Eight magnets in each of two rows turn inside a twelve-slot stator with a 32 mm bore, and this sheet makes the core that they sit on. The magnets have flat backs 9.4 mm wide and are 3 mm thick in the middle; a 0.2 mm band goes over them, and the air gap is 0.5 mm. Each row's core is 13 mm long. The shaft's seat is knurled to 13.04 mm and has one straight keyway, 2 mm wide, with its floor 5.6 mm from the axis. The rows must be offset against cogging, from a single kind of sheet. Peak torque is 1.91 N m and top speed 4000 rpm. We need 1,040,000 sheets a year.

Gap, band and magnet put the magnets' backs at 16 - 0.5 - 0.2 - 3 = 12.3 mm from the axis, so the sheet has eight flats there. They are 9.5 mm wide. Between them stand ribs out to a 27.4 mm circle, about 0.55 mm high at a magnet's side, which place the magnets for bonding. A rib is 0.64 mm wide at its root, more than the sheet's 0.5 mm, so it can be punched.

Twelve slots and eight poles cog every 15 degrees, so the rows should differ by 7.5. The key tab lies 3.75 degrees off a pole; turning one pack over moves its magnets to the other side of the keyway and gives the full offset. The tab is 1.95 mm wide and clears the keyway's floor by 0.15 mm.

The bore is 13 mm and presses on the knurl. Four half-shears at radius 9.3 lock each pack as it leaves the progressive die. The steel is M400-50A.

The model, in build123d:

```python
"""Rotor lamination. Its tab lies half the skew off a pole, so a pack that is turned over makes the other row."""

import math
from build123d import *

SHEET = 0.5
INTERLOCK_D = 1.2
INTERLOCK_H = 0.25
INTERLOCK_PRESS = 0.02
POLES = 8
SKEW = 7.5
ROTOR_BORE, ROTOR_RIB_D, MAGNET_SEAT, ROTOR_INTERLOCK_R = 13, 27.4, 12.3, 9.3
TAB_W = 1.95
TAB_TIP = 5.75
MAGNET_W = 9.4
MAGNET_T = 3
MAGNET_PLAY = 0.05


def polar(radius, degrees):
    return radius * math.cos(math.radians(degrees)), radius * math.sin(math.radians(degrees))


ROTOR_INTERLOCKS = [polar(ROTOR_INTERLOCK_R, 45 + 90 * k) for k in range(4)]


def interlocked(outline, places):
    """A lamination with half-shears, whose pegs press into the pits of the next."""
    with BuildPart() as lamination:
        extrude(outline, amount=SHEET)
        with Locations(*places):
            Cylinder((INTERLOCK_D - INTERLOCK_PRESS) / 2, INTERLOCK_H, align=(Align.CENTER, Align.CENTER, Align.MIN), mode=Mode.SUBTRACT)
            with Locations((0, 0, SHEET)):
                Cylinder(INTERLOCK_D / 2, INTERLOCK_H, align=(Align.CENTER, Align.CENTER, Align.MIN))
    return lamination.part


with BuildSketch() as outline:
    Circle(ROTOR_RIB_D / 2)
    Circle(ROTOR_BORE / 2, mode=Mode.SUBTRACT)
    with Locations((TAB_TIP, 0)):
        RectangleRounded(2, TAB_W, 0.25, align=(Align.MIN, Align.CENTER))
    with PolarLocations(MAGNET_SEAT + MAGNET_T / 2, POLES, SKEW / 2):
        Rectangle(MAGNET_T, MAGNET_W + 2 * MAGNET_PLAY, mode=Mode.SUBTRACT)

result = interlocked(outline.sketch, ROTOR_INTERLOCKS)
```
